On a soft robotic hand the thumb is laid into a sloping face, 26 mm wide and about 70 long, together with its air line. Something has to close that face and keep the thumb in. It must come off with a screwdriver.

Measure x from the slope's upper corner, negative downhill, and z up from the face. The thumb's rubber root lies in a seat 14.4 wide between x = −25.5 and −9.5, with its top at z = −2 as far up as x = −14.5; from there it slopes down to z = −3.5 at x = −13 and stays at that height. Squeeze it by 0.3 mm; that takes about 65 N. From x = −9.2 uphill the first air cell, 14 wide, stands 6 mm above the face and swells at each stroke. Below the root a window for the air line, 7.6 wide, runs down to x = −56. Pilot holes for 2.5 x 12 screws are at x = −7 and −58, 10 mm either side of centre. Indoor use, ten a year.

A flat plate with one pad does this job. PLA is stiff enough for 65 N, and printed on its outer face with the pad upward it needs no support.

The plate is 68 mm long, so it covers the window down to −56 and still has room for the screws at −58. It is 26 mm wide like the face, and 4 thick, which leaves 8 mm of each screw in the palm. The corners are R2.

At the upper end a notch 14.4 mm wide and 9.5 deep lets the first cell stand through. The two arms beside it carry the upper screws, so the root is held between screws on both sides.

The pad is 15 x 14 mm and reaches 2.3 mm below the face. The top of the root's thick end lies at 2.0, so the difference is the 0.3 mm squeeze; over the thin end the pad stands clear by 1.2 mm. Chamfers of 0.5 mm lead the pad into the seat. The screw holes are 2.8 mm, clear of the thread.

The model, in CadQuery:

```python
"""Thumb cover. z = 0 on the sloping face, x = 0 at its upper corner."""

import cadquery as cq

WIDTH = 14
STRIP_T = 3
TAIL_L = 16
BOSS_STEP = 1.5
SEAT_PLAY = 0.2  # a side
SQUEEZE = 0.3  # of the root under this cover, about 65 N
LEAD_IN = 0.5
THUMB_W = 26
THUMB_FACE, THUMB_SUNK = 6.5, 9.5  # depth of the thumb's gripping face below the sloping face, and the root's distance downhill from the upper corner
THUMB_COVER_T = 4
THUMB_COVER_L = 68
COVER_R = 2
SCREW_EDGE = 3
THUMB_SCREWS = (7, 58)
TAPPING_CLEAR = 2.8
SEAT_W = WIDTH + 2 * SEAT_PLAY
PRESS_Z = STRIP_T + BOSS_STEP - SQUEEZE
THUMB_COVER_SCREWS = [(-x, side * (THUMB_W / 2 - SCREW_EDGE)) for x in THUMB_SCREWS for side in (-1, 1)]

seat = cq.Workplane("XY").rect(2 * THUMB_SUNK, SEAT_W).extrude(THUMB_COVER_T)
boss = (
    cq.Workplane("XY")
    .center(-THUMB_SUNK - TAIL_L / 2, 0)
    .rect(TAIL_L - 2 * LEAD_IN, WIDTH)
    .extrude(PRESS_Z - THUMB_FACE)
    .faces("<Z")
    .chamfer(LEAD_IN)
)

cover = (
    cq.Workplane("XY")
    .center(-THUMB_COVER_L / 2, 0)
    .rect(THUMB_COVER_L, THUMB_W)
    .extrude(THUMB_COVER_T)
    .edges("|Z")
    .fillet(COVER_R)
    .cut(seat)
    .union(boss)
    .faces(">Z")
    .workplane(origin=(0, 0, 0))
    .pushPoints(THUMB_COVER_SCREWS)
    .hole(TAPPING_CLEAR, THUMB_COVER_T)
)

result = cover
```
